- Ends the unlatching turn of a door handle: a hook on the latch spindle swings up against it.
- Datum: the inside of the door's face. Distances run rearward.
- The door is a hollow tray of 1.52 steel. Its folded rear lip lies at 41.8 to 43.3, and a cover sheet ends at 44.5. Both can have a slot for the part.
- The hook turns between 58.5 and 66.4. Its flat edge must be met 14 above the spindle's axis and 14.5 to its left.
- The door's side wall is 7 mm left of that point.
- The oven's front wall lies at 85.5 when the door is shut.
- Load: 100 N on the handle at 90 from the axis, so 9 N·m ÷ 14.5 mm = 620 N upward.
- Painted with the door; 600 a year.

A plain bar on edge is enough, because the blow comes along its width. I laser cut it from 3.04 mm S235, 64.5 × 20, and weld it to the door before coating.

Standing on the inside of the face, it passes out through lip and cover and overlaps the hook by 6 mm. It stays 21 short of the oven's front wall. Its 3.04 thickness leaves 5.5 to the side wall.

Taken as a cantilever from its foot, it sees 620 × 61.5 ÷ 203 mm³ = 188 MPa, below the steel's 235. The thin face sheet will give first, so the lip's slot should fit the bar closely and share the load. Corners of 1 mm and tumbling take off the sharp edges that stick out of the door.

The model, in CadQuery:

```python
"""Cam stop."""

import cadquery as cq

T_PLATE = 3.04
CAM_STOP_WIDTH, CAM_STOP_LENGTH = 20, 64.5

result = (
    cq.Workplane("XY")
    .box(CAM_STOP_LENGTH, CAM_STOP_WIDTH, T_PLATE, centered=(False, True, True))
    .edges("|Z")
    .fillet(1)
)
```
